The outermost rib closes the end of an unmanned aeroplane's wing. Skins, two spars and a hollow tip cap are all bonded to it. Positions are from the wing's nose and from its chord line.

- Section: NACA 3418, chord 360 mm, under skins 1 mm thick.
- The main spar, a closed box, passes through from 51.5 to 88.5 mm behind the nose, and from 14 mm below the chord line to 27 mm above it.
- The rear spar's front face is 228 mm behind the nose.
- A 3 mm lead for the tip light passes about 106 mm behind the nose and 10 mm above the chord line.
- Load: its share of the lift at 3.8 g, about 180 N, goes from the skins into the spar.
- It must weigh little, being farthest from the middle.
- Twelve a year; one shape should serve both wings.

With only 180 N to carry, stiffness for bonding matters more than strength. I use 4 mm birch plywood, cut by laser. Its edge gives the skins, and its outer face the tip cap, wood to be glued to, and a flat plate can be turned over for the other wing.

The outline follows the inside of the skins with 0.1 mm for glue, and stops at the rear spar's front face. The spar's window has the same 0.1 mm all round. It leaves a rim of about 6.5 mm at its thinnest, so the rib stays in one piece while it is threaded along the spar.

Behind the spar are two holes. One of 14 mm passes the lead. One of 35 mm takes out weight where the section is about 57 mm deep. That leaves 22 × 4 = 88 mm² of wood, and even the whole 180 N gives only 2 MPa there. Ahead of the spar the nose is too short to be worth a hole.

The model, in FreeCAD:

```python
"""Wing rib 7, the outermost (k = 6). x runs aft, with the wing's nose at x = -140; y runs up, with the chord line at y = 660."""

import FreeCAD as App
import Part
from FreeCAD import Vector

BOND = 0.1  # glue line under a skin
RIB_T = 4
ROOT_X = 365
TIP_X = 3400
CHORD_Z = 660
ROOT_NOSE, ROOT_TAIL = -320, 320
WING = (ROOT_X, TIP_X, ROOT_NOSE, ROOT_TAIL, -140, 220, CHORD_Z, 0.18, 0.03)
WING_WALL, WING_HINGE_Y = 1, 130
SPAR_Y = -70
CAP_W = 35
WEB_T = 1
RIB_RIM = 7
LOOM_Y, LOOM_HOLE = -34, 14
HINGE_REACH = 38


def steps(first, last, count):
    return [first + (last - first) * k / (count - 1) for k in range(count)]


def solve(rising, low, high):
    """Where a rising function passes through 0."""
    for _ in range(40):
        mid = (low + high) / 2
        low, high = (mid, high) if rising(mid) < 0 else (low, mid)
    return mid


def spline(points):
    curve = Part.BSplineCurve()
    curve.interpolate(Points=points, Parameters=[float(i) for i in range(len(points))])
    return curve.toShape()


def ordinate(t, side, thick, camber):
    """A four-digit aerofoil at t squared of its chord, as a share of the chord."""
    c = t * t
    half = 5 * thick * (0.2969 * t - 0.126 * c - 0.3516 * c**2 + 0.2843 * c**3 - 0.1 * c**4)
    return half + side * camber * (c * (0.8 - c) / 0.16 if c < 0.4 else (0.2 + c * (0.8 - c)) / 0.36)


def foil(side, x, t):
    """A point on the upper (1) or lower (-1) face of the wing."""
    x0, x1, nose0, tail0, nose1, tail1, z, thick, camber = WING
    f = (x - x0) / (x1 - x0)
    nose, tail = nose0 + (nose1 - nose0) * f, tail0 + (tail1 - tail0) * f
    return Vector(x, nose + (tail - nose) * t * t, z + side * (tail - nose) * ordinate(t, side, thick, camber))


def inward(side, x, t):
    along = foil(side, x + 0.5, t) - foil(side, x - 0.5, t)
    across = foil(side, x, t + 0.002) - foil(side, x, t - 0.002)
    return along.cross(across).normalize() * -side


def under(side, x, t, depth):
    """The point that lies `depth` under the surface, in its section at x."""
    at = x
    for _ in range(5 if depth else 1):
        point = foil(side, at, t) + inward(side, at, t) * depth
        miss = x - point.x
        at += miss
        if abs(miss) < 0.002:
            break
    return point + Vector(miss, 0, 0)


def chord_at(side, x, y, depth=0):
    return solve(lambda t: under(side, x, t, depth).y - y, 0.1, 1)


def height(side, x, y, depth=0):
    return under(side, x, chord_at(side, x, y, depth), depth).z


def foil_run(side, x, depth, first, last):
    return [under(side, x, t, depth) for t in steps(first, last, 23)]


SPAR_FRONT, SPAR_BACK = SPAR_Y - CAP_W / 2 - WEB_T, SPAR_Y + CAP_W / 2 + WEB_T
REAR_SPAR_Y = WING_HINGE_Y - HINGE_REACH - RIB_T / 2
SPAR_EDGES = {side: [side * round(min(side * height(side, x, y, WING_WALL) for y in (SPAR_FRONT, SPAR_BACK)) - RIB_RIM) for x in (ROOT_X, TIP_X)]
              for side in (1, -1)}


def spar_z(side, x):
    root, tip = SPAR_EDGES[side]
    return root + (tip - root) * (x - ROOT_X) / (TIP_X - ROOT_X)


def rib_outline(x, wall, end):
    depth = wall + BOND
    lower, upper = [[Vector(p.y, p.z, -RIB_T / 2) for p in foil_run(side, x, depth, 0, chord_at(side, x, end, depth))]
                    for side in (-1, 1)]
    tail = Part.LineSegment(lower[-1], upper[-1]).toShape()
    return Part.Face(Part.Wire([spline(lower), tail, spline(upper[::-1])]))


def hole(x, y, diameter):
    return Part.makeCylinder(diameter / 2, RIB_T + 2, Vector(x, y, -RIB_T / 2 - 1))


x = TIP_X - RIB_T / 2
inner = x - RIB_T / 2


def room(y):
    return [height(side, x, y) for side in (-1, 1)]


rib = rib_outline(x + RIB_T / 2, WING_WALL, REAR_SPAR_Y - RIB_T / 2).extrude(Vector(0, 0, RIB_T))

spar_low, spar_high = spar_z(-1, inner) - BOND, spar_z(1, inner) + BOND
spar = Part.makeBox(SPAR_BACK - SPAR_FRONT + 2 * BOND, spar_high - spar_low, RIB_T + 2,
                    Vector(SPAR_FRONT - BOND, spar_low, -RIB_T / 2 - 1))

# the wing's wiring passes through the middle of the section
loom = hole(LOOM_Y, sum(room(LOOM_Y)) / 2, LOOM_HOLE)
low, high = room(30)
lightening = hole(30, (low + high) / 2, round(0.6 * (high - low)))

result = rib.cut([spar, loom, lightening])
Part.show(result)
```
